A servomotor turns a robot's forearm through a spur gear. This pinion is the motor's output.

- Levels count from the motor's flange face. The motor's shaft is 16 mm thick and ends at 14 mm. Its maker can machine it to suit, down to 24 mm below its end, and fits the pinion before the motor is assembled.
- The mating gear has 76 teeth of module 1, 20°, profile shift −0.3, at a centre distance of 44 mm. Its teeth lie between 18 and 30 mm.
- The reduction is 76:12.
- Peak torque is 3 N m in both directions, at up to 3,040 rpm.
- It runs in gear oil.
- It must not slip, even after years of reversing.
- 1,500 a year.

Twelve teeth of module 1 leave a root of only 10.1 mm, even with a shift of +0.3, so there is no room for a bore over a shaft. The pinion goes into the motor's shaft instead, on a solid shank.

The shank is 10 mm thick, the most that lets the hob run out over it. It sits 24 mm deep with 0.02 mm of interference. At a friction of 0.12 that holds about 43 N m against the 3 N m needed. A 6 mm long flat at its foot keys it as well, down where the tooth force doesn't bend it.

At the peak, 532 N acts 10 mm beyond the shaft's end and bends the shank with 54 MPa.

The teeth are 14 mm long, 1 mm over the wheel at each side. 16MnCr5 is hobbed, case hardened to 60 HRC, and ground on the shank.

The model, in build123d:

```python
"""Pinion 4, along z: the motor's flange face lies at z = 58, and its shaft points to +z."""

import math
from typing import NamedTuple
from build123d import *

STOCK = 3  # machining stock on castings
LEAD_IN = 0.5
O_RING_LEAD_IN = (1.6, 30)  # depth and angle of the mouth of a bore that an O-ring enters
PRESS = 0.02  # interference of a keyed hub, or of an outer ring in its seat
PITCH = {3: 0.5, 4: 0.7, 5: 0.8, 6: 1, 8: 1.25, 10: 1.5, 12: 1.75, 16: 2, 20: 1.5, 32: 1.5, 36: 1.5}
DRILL_POINT = 140


def spot(way, level, at=(0, 0)):
    return Vector({"X": (level, *at), "Y": (at[0], level, at[1]), "Z": (*at, level)}[way[-1]])


def sign(way):
    return 1 if way[0] == "+" else -1


def facing(way, level=0, at=(0, 0)):
    return Plane(spot(way, level, at), x_dir=(0, 1, 0) if way[1] == "X" else (1, 0, 0), z_dir=spot(way, sign(way)))


def polar(radius, angle, at=(0, 0)):
    return at[0] + radius * math.cos(math.radians(angle)), at[1] + radius * math.sin(math.radians(angle))


def disc(radius, at=(0, 0)):
    return [(*at, radius)]


def oblong(u0, u1, v0, v1, r):
    return [(u0 + r, v0 + r, r), (u1 - r, v0 + r, r), (u1 - r, v1 - r, r), (u0 + r, v1 - r, r)]


def outline(corners):
    if len(corners) == 1:
        return Wire([Edge.make_circle(corners[0][2], Plane((*corners[0][:2], 0)))])
    pairs = list(zip(corners, corners[1:] + corners[:1]))
    normals = [math.degrees(math.atan2(b[1] - a[1], b[0] - a[0]) - math.acos((a[2] - b[2]) / math.dist(a[:2], b[:2]))) for a, b in pairs]
    edges = []
    for k, (a, b) in enumerate(pairs):
        sweep = (normals[k] - normals[k - 1]) % 360 - (360 if a[2] < 0 else 0)
        edges.append(Edge.make_three_point_arc(*(polar(a[2], normals[k - 1] + sweep * part, a) for part in (0, 0.5, 1))))
        edges.append(Edge.make_line(polar(a[2], normals[k], a), polar(b[2], normals[k], b)))
    return Wire(edges)


def section(axis, corners, level):
    return Face(facing({"X": "+X", "Y": "-Y", "Z": "+Z"}[axis], level) * outline(corners))


def half_section(points):
    """A face from (radius, level) points; a third number rounds that corner."""
    face = Face(Wire.make_polygon([(p[0], p[1]) for p in points]))
    for p in points:
        if len(p) > 2:
            face = face.fillet_2d(p[2], [face.vertices().sort_by_distance((p[0], p[1], 0))[0]])
    return face


def spin(axis, points, at=(0, 0), mode=Mode.ADD):
    """A half section revolved about a line along the axis."""
    frame = facing("+" + axis, 0, at)
    sketch = frame * (Rot(0, 0, 37) * (Plane.XZ * half_section(points)))
    return revolve(sketch, Axis(frame.origin, frame.z_dir), mode=mode)


class Flat(NamedTuple):
    """A milled floor at a level, with all that stands up to a height above it taken away."""
    way: str
    level: float
    corners: list
    height: float = 2 * STOCK
    free: bool = False  # nothing round it stands higher


class Seat(NamedTuple):
    """A stepped bore from a level: (diameter, depth, and the name of a fit) in turn. The mouth has a lead-in."""
    way: str
    level: float
    at: tuple
    steps: list
    height: float = 0
    o_ring: bool = False

    @property
    def mouth(self):
        return O_RING_LEAD_IN if self.o_ring else (LEAD_IN, 45)


def drilled_depth(h):
    return h.depth + (0 if h.through else {"tap": 2.5 * PITCH.get(h.d, 0), "ream": 1.5, "drill": 0}[h.kind])


def drill_size(h):
    return {"tap": round(h.d - PITCH.get(h.d, 0) + 0.01, 1), "ream": round(h.d - 0.2, 1), "drill": h.d}[h.kind]


def cutter(feature):
    """What a feature takes away, as solids."""
    f = feature
    if isinstance(f, Flat):
        return [Solid.extrude(section(f.way[1], f.corners, f.level), spot(f.way, sign(f.way) * f.height))]
    if isinstance(f, Seat):
        top, angle = f.mouth
        r = f.steps[0][0] / 2 + top * math.tan(math.radians(angle))
        points = [(0, f.height), *([(r, f.height)] if f.height else []), (r, 0)]
        for d, depth, *_ in f.steps:
            points, top = points + [(d / 2, -top), (d / 2, -depth)], depth
        points, places = points + [(0, -top)], [f.at]
    else:
        core, deep = drill_size(f) / 2, drilled_depth(f)
        points = [(0, f.sink[1]), (f.sink[0] / 2, f.sink[1]), (f.sink[0] / 2, 0)] if f.sink else [(0, 0)]
        points += [(f.d / 2 + 0.3, 0), (f.d / 2, -0.3)] if f.kind == "ream" else [(f.d / 2, 0)]
        points += [(f.d / 2, -f.depth)] + ([(core, -f.depth), (core, -deep)] if deep > f.depth else [])
        points, places = points + [(0, -deep - (0 if f.through else core / math.tan(math.radians(DRILL_POINT / 2))))], f.points
    tool = Solid.revolve(Plane.XZ * half_section(points), 360, Axis.Z)
    return [facing(f.way, f.level, p) * (Rot(0, 0, 23) * tool) for p in places]


def machine(*features, frame=Pos()):
    for feature in features:
        add([frame * solid for solid in cutter(feature)], mode=Mode.SUBTRACT)


class Turned(NamedTuple):
    """A lathe piece along z from start: its outside and its bore as (diameter, z where that step ends); diameter 0 is solid."""
    start: float
    outside: list
    bore: list = ()
    edge: float = LEAD_IN


def turned_section(t):
    """The half section of a lathe piece, its outside corners broken."""
    def wall(steps):
        starts = [t.start] + [s[1] for s in steps]
        return [p for s, z in zip(steps, starts) for p in ((s[0] / 2, z), (s[2] / 2 if len(s) > 2 else s[0] / 2, s[1]))]
    sharp = wall(t.outside) + wall(t.bore or [(0, t.outside[-1][1])])[::-1]
    sharp = [Vector(p) for k, p in enumerate(sharp) if p != sharp[k - 1]]
    points = []
    for a, p, b in zip(sharp[-1:] + sharp, sharp, sharp[1:] + sharp[:1]):
        edge = min(t.edge, (p - a).length / 2.5, (b - p).length / 2.5)
        square = p.X > 0 and (p - a).normalized().cross((b - p).normalized()).Z > 0.99
        points += [p + (a - p).normalized() * edge, p + (b - p).normalized() * edge] if square and edge > 0.15 else [p]
    return [(p.X, p.Y) for p in points]


def turn(t, axis="Z"):
    return spin(axis, turned_section(t))


def recess(g):
    spin("Z", [(g.floor / 2, g.start), (g.outside / 2 + 1, g.start), (g.outside / 2 + 1, g.end), (g.floor / 2, g.end)], mode=Mode.SUBTRACT)


class Teeth(NamedTuple):
    module: float
    count: int
    start: float
    end: float
    shift: float = 0
    backlash: float = 0.06  # off each tooth

    @property
    def tip(self):
        return self.module * (self.count + 2 + 2 * self.shift)


def flank(t, virtual=None):
    """(radius, half angle of the tooth) from root to tip of a 20 degree involute."""
    count, pressure = virtual or t.count, math.radians(20)
    pitch = t.module * count / 2
    base, root, tip = pitch * math.cos(pressure), pitch - t.module * (1.25 - t.shift), pitch + t.module * (1 + t.shift)
    half = (t.module * (math.pi / 2 + 2 * t.shift * math.tan(pressure)) - t.backlash) / (2 * pitch) + math.tan(pressure) - pressure
    low = max(base, root)
    radii = ([root] if root < base - 0.05 else []) + [low + (tip - low) * k / 4 for k in range(5)]
    return [(r, math.degrees(half - math.tan(a := math.acos(min(base / r, 1))) + a)) for r in radii]


def hob(t):
    """Turns the rim of the blank in hand into spur teeth; a tooth stands on +x."""
    side, step, rim = flank(t), 360 / t.count, []
    for k in range(t.count):
        up, down = [polar(r, k * step - a) for r, a in side], [polar(r, k * step + a) for r, a in side]
        rim += [Edge.make_three_point_arc(*points[-5::2]) for points in (up, down)] + [Edge.make_line(*points[:2]) for points in (up, down) if len(side) > 5]
        rim += [Edge.make_line(up[-1], down[-1]), Edge.make_line(down[0], polar(side[0][0], (k + 1) * step - side[0][1]))]
    under = side[0][0] - 0.6
    spin("Z", [(under, t.start), (t.tip, t.start), (t.tip, t.end), (under, t.end)], mode=Mode.SUBTRACT)
    extrude(Pos(0, 0, t.start) * Face(Wire(rim), [outline(disc(under))]), t.end - t.start, dir=(0, 0, 1))


def keyway(key, start, end):
    extrude(Pos(0, -key.width / 2, start) * Face(Wire.make_polygon([(0, 0), (key.roof, 0), (key.roof, key.width), (0, key.width)])), end - start, dir=(0, 0, 1), mode=Mode.SUBTRACT)


IDLER_TEETH = Teeth(1, 76, 76, 88, -0.3)
GEAR_5_TEETH = Teeth(1, 72, 92, 104, -0.3)
GEAR_6_TEETH = Teeth(1, 54, 76, 88, -0.3)
PINION_TEETH = {axis: Teeth(1, 12, gear.start - 1, gear.end + 1, 0.3) for axis, gear in ((4, IDLER_TEETH), (5, GEAR_5_TEETH), (6, GEAR_6_TEETH))}
PINION_SHANK, PINION_FOOT, PINION_FLAT = 10, 48, 4
PINIONS = {axis: Turned(PINION_FOOT, [(PINION_SHANK + PRESS, t.start), (t.tip, t.end)], edge=0.4) for axis, t in PINION_TEETH.items()}
PINION_CUT = Flat("+X", PINION_FLAT, oblong(-12, 12, PINION_FOOT - 8, PINION_FOOT + 6, 4), 2)


def turned(t, *features, teeth=None, key=None, grooves=()):
    with BuildPart() as p:
        turn(t)
        for groove in grooves:
            recess(groove)
        if teeth:
            hob(teeth)
        if key:
            keyway(key, t.start, t.outside[-1][1])
        machine(*features)
    return p.part


axis = 4

result = turned(PINIONS[axis], PINION_CUT, teeth=PINION_TEETH[axis])
```
